An elbow motor has to sit concentric with a strain wave reducer, and come out together with its wave generator while the reducer stays in place. Heights are from the top of a flat cast boss, 70 mm across with a 43.5 mm bore. The reducer's seat is 4 mm below. Its eight M3 threads lie on a 54 mm circle from 22.5°; four of them hold it permanently by cap screws whose heads stand on the boss.

The motor's face must lie at 7.5 mm. The motor has a 40 mm square flange, a 30 mm pilot 2.5 mm high and four M4 screws on a 46 mm circle at 45°. The generator is 42.7 mm across. Two M4 posts for a panel stand at (23, ±20). Grease must not escape past motor or bore. Motor torque peaks at 0.7 N m. Make 1,000 a year.

Concentricity decides the process. The spigot and the motor's pilot bore are turned in one chucking from 6061 bar, then the holes are drilled.

The 70 mm disc is 7.5 mm thick, to put the motor's face at its height. The spigot measures 43.47 mm, 0.03 under its bore. The generator is smaller than that bore, so everything lifts out upward. At 3.8 mm long the spigot stops 0.2 mm short of the reducer and cannot carry the seat.

Four 3.4 mm holes use every second reducer thread. Between them, 6.5 mm holes clear the heads of the screws that stay. The posts' M4 threads run right through. The motor's four are blind: they reach in to 21 mm from the axis, the spigot out to 21.74 mm, so right through they would nick it 0.7 mm deep just above its seal groove. They have 7 mm drilled depth at full diameter and 5.5 mm of thread, cut with a bottoming tap; the motor's M4 x 10 screws enter 5 mm. The drill's 140° point, 0.6 mm long, still breaks through the underside, but no nearer the axis than 22.7 mm, which clears the spigot; its burr must come off, because the disc seats there.

Two O-rings keep the grease in. One lies in a groove 2.1 mm wide around the spigot, the other in a corner 1.15 mm deep at the mouth of the pilot bore.

The model, in FreeCAD:

```python
"""Elbow motor flange."""

import math

import FreeCAD as App
import Part
from FreeCAD import Vector

PITCH = {3: 0.5, 4: 0.7, 5: 0.8, 6: 1.0}  # ISO coarse threads


def polar(r, angle, centre=(0, 0)):
    return centre[0] + r * math.cos(math.radians(angle)), centre[1] + r * math.sin(math.radians(angle))


def circle_of(d, count, first=0, centre=(0, 0)):
    return [polar(d / 2, first + k * 360 / count, centre) for k in range(count)]


def both_sides(*points):
    return [(x, side * y) for x, y in points for side in (-1, 1)]


SMALL_LEAD_IN = 0.3
REDUCER_LENGTH = 26
REDUCER_IN_CIRCLE, REDUCER_IN_COUNT, REDUCER_IN_FIRST = 54, 8, 22.5
HUB_FLANGE_T = 4
SEAL_GROOVE_W = 2.1
SEAL_GROOVE_DEPTH = 1.15
BRIM_Z = 219.5  # the reducer's brim, its lower end; this and ELBOW_MOTOR_Z are heights above the robot's table
ELBOW_SPLINE_Z = BRIM_Z + REDUCER_LENGTH
MOTOR_PILOT = 30
MOTOR_CIRCLE = 46
ELBOW_MOTOR_Z = 257
PANEL_POSTS = both_sides((23, 20))
ELBOW_BOSS_D = 70
ADAPTER_Z = ELBOW_SPLINE_Z + HUB_FLANGE_T
ADAPTER_SPIGOT_D = 43.5
ADAPTER_SPIGOT_H = 3.8
ADAPTER_T, ADAPTER_GROOVE_TOP = ELBOW_MOTOR_Z - ADAPTER_Z, -0.8
ELBOW_SPLINE_BOLTS = circle_of(REDUCER_IN_CIRCLE, REDUCER_IN_COUNT, REDUCER_IN_FIRST)
ADAPTER_BOLTS = ELBOW_SPLINE_BOLTS[::2]
ADAPTER_RELIEFS = ELBOW_SPLINE_BOLTS[1::2]
ELBOW_MOTOR_TAPS = circle_of(MOTOR_CIRCLE, 4, 45)


def turned(points):
    """A body of revolution about an upright axis, from (radius, z) corners."""
    outline = [Vector(r, 0, z) for r, z in points]
    section = Part.Face(Part.makePolygon(outline + outline[:1]))
    return section.revolve(Vector(0, 0, 0), Vector(0, 0, 1), 360)


def through_holes(d, at):
    return [Part.makeCylinder(d / 2, ADAPTER_T + 1, Vector(x, y, -0.5)) for x, y in at]


def blind_taps(d, depth, at):
    r, drill_r = d / 2, (d - PITCH[d]) / 2
    drill_depth = depth + 1.5  # room for the lead of a bottoming tap
    tip = drill_depth + drill_r * math.tan(math.radians(20))
    body = turned([(0, 0.5), (r, 0.5), (r, -depth), (drill_r, -depth), (drill_r, -drill_depth), (0, -tip)])
    return [body.translated(Vector(x, y, ADAPTER_T)) for x, y in at]


ADAPTER_SPIGOT_R = (ADAPTER_SPIGOT_D - 0.03) / 2
GROOVE_R = ADAPTER_SPIGOT_D / 2 - SEAL_GROOVE_DEPTH
PILOT_R = MOTOR_PILOT / 2
CORNER_R, CORNER_Z = PILOT_R + SEAL_GROOVE_W, ADAPTER_T - SEAL_GROOVE_DEPTH

ADAPTER_PROFILE = [
    (PILOT_R, -ADAPTER_SPIGOT_H),
    (ADAPTER_SPIGOT_R - SMALL_LEAD_IN, -ADAPTER_SPIGOT_H),
    (ADAPTER_SPIGOT_R, SMALL_LEAD_IN - ADAPTER_SPIGOT_H),
    # the spigot's seal groove
    (ADAPTER_SPIGOT_R, ADAPTER_GROOVE_TOP - SEAL_GROOVE_W),
    (GROOVE_R, ADAPTER_GROOVE_TOP - SEAL_GROOVE_W),
    (GROOVE_R, ADAPTER_GROOVE_TOP),
    (ADAPTER_SPIGOT_R, ADAPTER_GROOVE_TOP),
    (ADAPTER_SPIGOT_R, 0),
    (ELBOW_BOSS_D / 2, 0),
    (ELBOW_BOSS_D / 2, ADAPTER_T),
    # the bore for the motor's pilot, with a corner at its mouth for the O-ring
    (CORNER_R, ADAPTER_T),
    (CORNER_R, CORNER_Z),
    (PILOT_R + SMALL_LEAD_IN, CORNER_Z),
    (PILOT_R, CORNER_Z - SMALL_LEAD_IN),
]

flange = turned(ADAPTER_PROFILE)
holes = through_holes(3.4, ADAPTER_BOLTS)
holes += through_holes(6.5, ADAPTER_RELIEFS)
holes += blind_taps(4, 5.5, ELBOW_MOTOR_TAPS)  # blind, to spare the spigot
holes += through_holes(4, PANEL_POSTS)
flange = flange.cut(holes)

result = flange
Part.show(result)
```
